A bench-run quadcopter stands on the ends of its four arms, and each end needs a foot that also takes knocks. Sizes are in mm from the motor's axis and the arm's underside.

- The arm's end is 5 thick: four lobes of radius 6.3, centred on a 16 circle at 45° to the arm, and a blunt tip 15.9 outboard. A shank 10.8 wide leaves inboard.
- The motor sits on top. Four M3 × 8 screws (heads 5.7 across, 1.65 high) come up through the lobes and may enter it by 3.5.
- At least two opposite heads must clamp the motor straight to the arm.
- Screws under the body reach 4 below the arm and must stay off the bench.
- The foot goes on by hand and stays on while the motor is being fitted.
- 1,200 a year.

Something soft has to hold on by itself, yet must not sit between motor and arm. TPU does the first, and at 1,200 a year a mould repeats the fit.

The foot is 5 deep, which keeps the body's screws 1 off the bench. A rim 4.4 high wraps the outer lobes and the tip. It is moulded 0.3 a side too small, so it stretches over them and grips. Toward the shank the rim ramps down and leaves the way free.

Two opposite screw heads pass right through 6.2 holes and bear on the arm, so the motor is clamped hard. The other two press on a 1 mm web and hold the guard. The screws enter the motor by 3 and 2.

Under the arm the foot is cored down to a 2 mm sole, with four bosses of 9 to carry the load. That keeps the walls thin enough to mould well, and 0.5 to 1° of draft lets the piece out.

The model, in CadQuery:

```python
"""Motor guard. A foot under the motor pad, with a rim round its outer lobes. The pad lies on four bosses.

The origin is on the motor's axis at the foot's underside, on the bench; the arm's underside is at z = 5.
"""

import math
import cadquery as cq

GUARD_FLOOR = 5
M3_CLEAR = 3.2
MOTOR_PCD = 16
LOBE_R, LOBE_BLEND, TIP_AT, TIP_R = 6.3, 2.2, 17.8, 4.5
DRAFT = 1
GUARD_WALL, GUARD_RIM, GUARD_CHAMFER, GUARD_BLEND = 1.9, 4.4, 0.8, 1.2
GUARD_GRIP = 0.3  # a side: the soft rim is stretched so far over the pad
GUARD_SOLE, GUARD_BOSS_D = 2, 9  # the foot is cored out under the pad
GUARD_SEAT_D, GUARD_WEB = 6.2, 1
GUARD_RAMP = (-5, -9)  # the rim runs down to the floor between these


def motor_pad(grow=0, blend=LOBE_BLEND):
    """Four lobes round the motor's screws and a bumper tip, which points to +x."""
    tip = TIP_AT + grow * math.sqrt(2)
    pitch = MOTOR_PCD / math.sqrt(2)
    return (
        cq.Sketch()
        .polygon([(0, 0), (tip / 2, -tip / 2), (tip, 0), (tip / 2, tip / 2), (0, 0)])
        .vertices(">X")
        .fillet(TIP_R + grow)
        .reset()
        .rarray(pitch, pitch, 2, 2)
        .circle(LOBE_R + grow)
        .reset()
        .circle(LOBE_R)
        .clean()
        .reset()
        .vertices("not >X")
        .fillet(blend)
        .reset()
    )


def guard_seats():
    """The ways of the motor's screws through a guard: two end under a web, and two run through to the arm."""
    r, slope = GUARD_SEAT_D / 2, math.tan(math.radians(DRAFT))
    web = GUARD_FLOOR - GUARD_WEB
    through = [(r + GUARD_FLOOR * slope, 0), (r, GUARD_FLOOR)]
    stepped = [(r + web * slope, 0), (r, web), (M3_CLEAR / 2, web), (M3_CLEAR / 2, GUARD_FLOOR)]
    seats = cq.Workplane("XY")
    for profile, start in ((through, 45), (stepped, 135)):
        seat = (
            cq.Workplane("XZ")
            .polyline([(0, 0), *profile, (0, GUARD_FLOOR)])
            .close()
            .revolve(360, (0, 0, 0), (0, 1, 0))
            .val()
        )
        seats = seats.add(
            cq.Workplane("XY")
            .polarArray(MOTOR_PCD / 2, start, 360, 2)
            .eachpoint(lambda loc: seat.moved(loc))
        )
    return seats


top = GUARD_FLOOR + GUARD_RIM
seat = (
    cq.Workplane("XY", origin=(0, 0, top))
    .placeSketch(motor_pad(-GUARD_GRIP, LOBE_BLEND + GUARD_GRIP))
    .extrude(GUARD_SOLE - top, taper=DRAFT / 2)
)
bosses = (
    cq.Workplane("XY", origin=(0, 0, GUARD_SOLE))
    .polarArray(MOTOR_PCD / 2, 45, 360, 4)
    .circle(GUARD_BOSS_D / 2)
    .extrude(GUARD_FLOOR - GUARD_SOLE, taper=DRAFT)
)
ramp = (
    cq.Workplane("XZ")
    .polyline([(GUARD_RAMP[0], top), (-TIP_AT, top), (-TIP_AT, GUARD_FLOOR), (GUARD_RAMP[1], GUARD_FLOOR)])
    .close()
    .extrude(TIP_AT, both=True)
)
guard = (
    cq.Workplane("XY")
    .placeSketch(motor_pad(GUARD_WALL, GUARD_BLEND))
    .extrude(top, taper=DRAFT)
    .faces(">Z")
    .edges()
    .chamfer(GUARD_CHAMFER)
    .cut(seat)
    .union(bosses)
    .cut(ramp)
    .cut(guard_seats())
)

result = guard
```
